In a tall service robot this level floor joins the base to the tower. Seen from above, from the base's centre with y toward the back: six posts below have M8 threads at (±125, -205), (±205, 45) and (±125, 205), and four tower uprights, 30 square, stand at (±205, -30) and (±205, 222). Two lift columns pass through between x = -115 and 160, y = 26 and 188, and their arms need an open way to the back, 146 wide. Battery guides take M4 screws at (±214, -180), (±214, -80) and (±193, -185). The rear cover's inside lies at y = 237, and the front cover's, at the floor's height, at y = -234.3. A 40 N push at the screen puts about 50 N m into the uprights, and the battery adds 11 kg. Drivers below need air and a hand's access. 40 a year.

Everything here is a pattern of holes in one plane, so it is a single laser-cut plate without bends. Aluminium 5052, 4 thick, carries the load: 50 N m over uprights 252 apart is about 200 N on each pair, and the posts stand near them.

The outline is 464 x 470. Its back edge stops 0.5 short of the rear cover and so supports it when someone leans on it. A stepped notch, open to the back, lets the columns and arms through, so the lifts can be lowered in after the deck is fixed.

A window of 330 x 180 under the battery gives air, cable room and access to the drivers. It ends at x = ±165, so the guides stand on solid strips 67 wide. Between window and notch a bridge of 28 ties the two sides together.

Posts and uprights get 9 mm holes for M8. The six guide holes are 5.4, for clinch nuts, since 4 mm of aluminium is a short thread, and two of these screws are undone at each battery change.

CAD program (CadQuery, mm):

```python
"""Deck."""

import cadquery as cq

WALL = 3  # covers
TOWER_BACK = 240
FINGER = 25  # the least gap, within a hand's reach, between a lift and an edge that it passes, ISO 13854
SLOT_HALF = 35 + FINGER
BRUSH_FOOT = 12
SLOT_CLEAR = SLOT_HALF + BRUSH_FOOT + 1  # half the arms' way through the deck
BATTERY = (330, 130, 185)
BATTERY_Y = -130
TRAY_LOCK = (193, -55)
GUIDE_SCREWS = [(214, -50), (214, 50)]
DECK_T = 4
DECK_HALF = 232
DECK_FRONT = -233.5
POSTS = [(s * x, y) for s in (-1, 1) for x, y in ((125, -205), (205, 45), (125, 205))]
PROFILE = 30
FRAME_X = 205
FRAME_FRONT = -30
FRAME_BACK = TOWER_BACK - WALL - PROFILE / 2
LIFT_AT = ((0, 54), (120, 104))
COLUMN_BACK = -24
CLEAR = {3: 3.4, 4: 4.5, 5: 5.5, 6: 6.6, 8: 9}
CLINCH_HOLE = 5.4
SIDES = (-1, 1)  # left and right


def rounded(corners, thickness):
    """A plate from corners (x, y, radius)."""
    plate = cq.Workplane("XY").polyline([c[:2] for c in corners]).close().extrude(thickness)
    for x, y, r in corners:
        if r:
            plate = plate.edges("|Z").edges(cq.selectors.NearestToPointSelector((x, y, thickness / 2))).fillet(r)
    return plate


GUIDE_HOLES, LOCK_HOLES = ([(s * x, BATTERY_Y + y) for s in SIDES for x, y in holes] for holes in (GUIDE_SCREWS, [TRAY_LOCK]))
UPRIGHTS = [(s * FRAME_X, y) for y in (FRAME_FRONT, FRAME_BACK) for s in (-1, 1)]

back, mouth, front, rear = TOWER_BACK - WALL - 0.5, SLOT_CLEAR, LIFT_AT[0][1] + COLUMN_BACK - 4, POSTS[2][1] - PROFILE / 2 - 2
deck = rounded([(DECK_HALF, DECK_FRONT, 12), (DECK_HALF, back, 5), (mouth, back, 5), (mouth, rear, 5), (160, rear, 8), (160, front, 8),
                (-115, front, 8), (-115, rear, 8), (-mouth, rear, 5), (-mouth, back, 5), (-DECK_HALF, back, 5), (-DECK_HALF, DECK_FRONT, 12)],
               DECK_T)
# air, cables, and a hand's way to the drivers
deck = deck.cut(cq.Workplane("XY", origin=(0, -92, 0)).rect(BATTERY[0], 180).extrude(DECK_T).edges("|Z").fillet(15))
for d, holes in ((CLEAR[8], POSTS + UPRIGHTS), (CLINCH_HOLE, GUIDE_HOLES + LOCK_HOLES)):
    deck = deck.cut(cq.Workplane("XY").pushPoints(holes).circle(d / 2).extrude(DECK_T))

result = deck
```
